- Turning ring of a robot joint's output bearing. Datum: middle plane of the rollers.
- 58 rollers, Ø4 × 3.85, alternately tilted 45° on a Ø75.6 circle, preloaded by 0.004. The outer ring, bore 76.2, is in one piece and offers no way in for them.
- In front: a gear ring with a Ø72.99 spigot, which ends 10.8 from the datum. Through it come sixteen M4 on Ø68 from 0°, four M2.5 at 33.75° and every 90°, and a 2 mm dowel at 78.75°.
- A seal lip runs on Ø75, from 6.5 to 11 in front.
- Inside, a flexing gear cup reaches Ø60.7; its fixed diaphragm starts 6.4 behind.
- At rest, singly: 43.95 kN outward, 19.34 kN across, 710 N m of tilt. Torque 194 N m.
- Greased. 1,500 needed yearly.

The section is only 6.7 mm thick and carries 21 holes for screws and dowel, so I want a tough core with a hard track. 42CrMo4 is toughened, turned, drilled and tapped; then only the raceway is hardened. Raceway, seal track and pilot are ground in one holding, so they run true to each other.

The raceway is a 90° vee with a 0.9 relief at its root for the grinding wheel. The M4 threads are 6 deep. Tightened to 6 kN, they see 159 MPa of shear, and the outward pull of 43.95/16 = 2.75 kN on each stays below that preload. Their drilled ends stay about 1.9 mm from the raceway.

Rollers enter through a radial Ø6.5 hole at 168.75°, midway between two M4 holes. A separate plug closes it, held by a 2 mm pin from the rear. The pin's hole runs on through at 1.9, so that the pin can be driven out after grinding. The front recess is 73 by 1.9 deep and centres the gear ring.

CAD program (CadQuery, mm):

```python
"""Inner ring.

z = 0 is its front face and +z points to the rear, so the middle plane of the rollers lies at z = 12.7.
Angles count anticlockwise as seen from behind. RACE_AT, INNER_AT and PLUG_PIN_AT count from the joint's
front face, which lies 12.1 in front of the ring's.
"""

from math import cos, radians, sin, sqrt, tan
import cadquery as cq

OUTPUT_D = 75
EDGE = 0.3
FINE = 0.2
REGISTER_L = 2
PITCH = {2: 0.4, 2.5: 0.45, 3: 0.5, 4: 0.7}
TAP_DRILL = {2: 1.6, 2.5: 2.05, 3: 2.5, 4: 3.3}
MOUTH = 0.3  # a hole's chamfer is so much wider than the hole
DOWEL_D = 2


def at_angle(radius, angle):
    """A point so far out along an angle."""
    a = radians(angle)
    return (radius * cos(a), radius * sin(a))


def on_circle(diameter, angles):
    return [at_angle(diameter / 2, a) for a in angles]


def evenly(count, start=0):
    return [start + k * 360 / count for k in range(count)]


OUTPUT_PCD = 68
OUTPUT_HOLES = on_circle(OUTPUT_PCD, evenly(16))  # M4, for the driven link
NOTCH_ANGLES = evenly(4, 33.75)
PLATE_SCREWS = on_circle(OUTPUT_PCD, NOTCH_ANGLES)
OUTPUT_DOWEL = on_circle(OUTPUT_PCD, [78.75])
GEAR_BORE = 61.6  # this ring's bore, round the gear cup
SPLINE_PILOT_D = 73
RACE_AT = 24.8
RACE_D = 75.6
ROLLER_D = 4
PRELOAD = 0.004  # each pair of rings gets the grade of roller that is so much larger than its track
RACE_HALF, RACE_GAP = (ROLLER_D - PRELOAD) / sqrt(2), 0.3  # half the diagonal of the rollers' track; the rings stand so far off its middle
RELIEF_W = 0.9  # run-out for the grinding wheel at the root of each vee
INNER_AT, INNER_W, INNER_LIP = 12.1, 18.4, REGISTER_L - 0.1
RING_THREAD = 6
INNER_DOWEL_DEPTH = 3.6
PLUG_D = 6.5
PLUG_ANGLE = 168.75
PLUG_PIN_R = 32.7
PLUG_PIN_L = 10
PLUG_PIN, PLUG_PIN_AT = [at_angle(PLUG_PIN_R, PLUG_ANGLE)], RACE_AT - PLUG_PIN_L / 2  # centred on the plug
PLUG_PIN_DEPTH = INNER_AT + INNER_W - PLUG_PIN_AT + 0.2


def vee(z, way):
    """Corners of a 90 degree raceway about z; way is 1 in the outer ring and -1 in the inner."""
    mouth, root = RACE_HALF - RACE_GAP, RELIEF_W / 2
    half = [(RACE_GAP, mouth), (RACE_HALF - root, root), (RACE_HALF, root)]
    return [(RACE_D + 2 * way * r, z - dz) for r, dz in half] + [(RACE_D + 2 * way * r, z + dz) for r, dz in half[::-1]]


INNER_VEE = vee(RACE_AT - INNER_AT, -1)
INNER_OUT = [
    (OUTPUT_D - 2 * EDGE, 0),
    (OUTPUT_D, EDGE),
    *INNER_VEE,
    (OUTPUT_D, INNER_W - EDGE),
    (OUTPUT_D - 2 * EDGE, INNER_W),
]
INNER_IN = [
    (SPLINE_PILOT_D + 2 * EDGE, 0),
    (SPLINE_PILOT_D, EDGE),
    (SPLINE_PILOT_D, INNER_LIP),
    (GEAR_BORE + 2 * FINE, INNER_LIP),
    (GEAR_BORE, INNER_LIP + FINE),
    (GEAR_BORE, INNER_W - FINE),
    (GEAR_BORE + 2 * FINE, INNER_W),
]


def turned(corners):
    """A turned piece, from the diameters and heights of its half section."""
    return (
        cq.Workplane("XZ")
        .polyline([(d / 2, z) for d, z in corners])
        .close()
        .revolve(360, (0, 0, 0), (0, 1, 0))
    )


def drill_depth(size, depth):
    return depth + 2 * PITCH[size]


def blind_hole(d, depth, drill_d, drilled_to):
    """A hole with a chamfered mouth, above the hole that a 118 degree drill leaves."""
    return turned([
        (0, 0),
        (d + MOUTH, 0),
        (d, MOUTH / 2),
        (d, depth),
        (drill_d, depth),
        (drill_d, drilled_to),
        (0, drilled_to + drill_d / 2 / tan(radians(59))),
    ])


def tapped_blind(size, depth):
    return blind_hole(size, depth, TAP_DRILL[size], drill_depth(size, depth))


def dowel_hole(depth):
    return blind_hole(DOWEL_D, depth, DOWEL_D - 0.1, depth + 0.5)


ring = turned([*INNER_OUT, *INNER_IN[::-1]])

for points, hole in [
    (OUTPUT_HOLES, tapped_blind(4, RING_THREAD)),
    (PLATE_SCREWS, tapped_blind(2.5, RING_THREAD)),
    (OUTPUT_DOWEL, dowel_hole(INNER_DOWEL_DEPTH)),
]:
    for x, y in points:
        ring = ring.cut(hole.translate((x, y, INNER_LIP)))

# the rollers go in here
plug_plane = cq.Plane(
    origin=(*at_angle(OUTPUT_D / 2, PLUG_ANGLE), RACE_AT - INNER_AT),
    xDir=(0, 0, 1),
    normal=(*at_angle(1, PLUG_ANGLE), 0),
)
ring = (
    ring.copyWorkplane(cq.Workplane(plug_plane))
    .pushPoints([(0, 0)])
    .hole(PLUG_D, (OUTPUT_D - GEAR_BORE) / 2 + 1)
)

# drilled through, so that the pin can be driven out after grinding
ring = (
    ring.copyWorkplane(cq.Workplane("XY", origin=(0, 0, INNER_W)))
    .pushPoints(PLUG_PIN)
    .cskHole(DOWEL_D, DOWEL_D + MOUTH, 90, PLUG_PIN_DEPTH)
    .pushPoints(PLUG_PIN)
    .hole(DOWEL_D - 0.1, INNER_W)
)

result = ring
```
